- Holds a polyurethane buffer out in front of a sliding arm, so that two arms meet softly when they close.
- Datum: the face of the arm's 8 mm plate, which has a 6.6 mm hole on the buffer's axis.
- The buffer's foot must stand 98 mm off that face. The buffer has a 32 mm diameter and an M8 stud 20 mm long.
- A deck lies 17.5 mm above the axis.
- Load along the axis: 200 N from the drive, plus the arm's run-in at 0.32 m/s.
- Two posts on each arm, two arms to a machine, 300 machines a year: 1,200 posts.

In compression the load is nothing: 200 N on a 16 mm bar is 1 MPa. The threads set the diameter. Around the M8 stud 16 mm leaves a 4 mm wall, and the bar stays well clear of the deck.

The post is a 98 mm length of aluminium bar whose ends are faced, so that plate and buffer both seat squarely. One end has an M6 thread, 11 deep, for a screw through the arm's plate. The other has an M8 thread, 22 deep, which swallows the whole 20 mm stud before it bottoms. Both rims are chamfered 0.5 mm.

The outside stays as drawn, so each end needs only one chucking. Steel would add weight to an arm that moves, for strength that isn't used.

CAD program (OpenSCAD, mm):

```openscad
// Buffer post.

$fn = 96;

BUFFER_L = 40;
BUFFER_T = -100;
POST_D = 16;
STUD_L = 20;
INNER_S = 4;
GAP = 13;
MIDDLE_S = 8;
MIDDLE_T = INNER_S + GAP;
FIXED_T = MIDDLE_T + MIDDLE_S + GAP;
PITCHES = [[2, 0.4], [3, 0.5], [4, 0.7], [5, 0.8], [6, 1], [8, 1.25], [12, 1]];  // coarse, but for M12
CORES = [[2, 1.6], [3, 2.5], [4, 3.3], [5, 4.2], [6, 5], [8, 6.8], [12, 11]];
POINT = 1 / tan(59) / 2;  // a drill's point, in diameters
POST_L = FIXED_T - BUFFER_T - BUFFER_L;
CHAMFER = 0.5;
eps = 0.01;

// How far the drill's full diameter goes under a blind thread
function drilled_depth(m, depth) = depth + 2 * lookup(m, PITCHES);

// A blind tapped hole, up from the origin
module tapped(m, depth) {
    core = lookup(m, CORES);
    deep = drilled_depth(m, depth);
    rotate_extrude()
        polygon([
            [0, -eps],
            [m / 2, -eps],
            [m / 2, depth],
            [core / 2, depth],
            [core / 2, deep],
            [0, deep + core * POINT]
        ]);
}

module barrel(d, length, c) {
    r = d / 2;
    rotate_extrude()
        polygon([
            [0, 0],
            [r - c, 0],
            [r, c],
            [r, length - c],
            [r - c, length],
            [0, length]
        ]);
}

module post() {
    difference() {
        barrel(POST_D, POST_L, CHAMFER);
        tapped(6, 11);
        translate([0, 0, POST_L]) rotate([180, 0, 0]) tapped(8, STUD_L + 2);
    }
}

post();
```
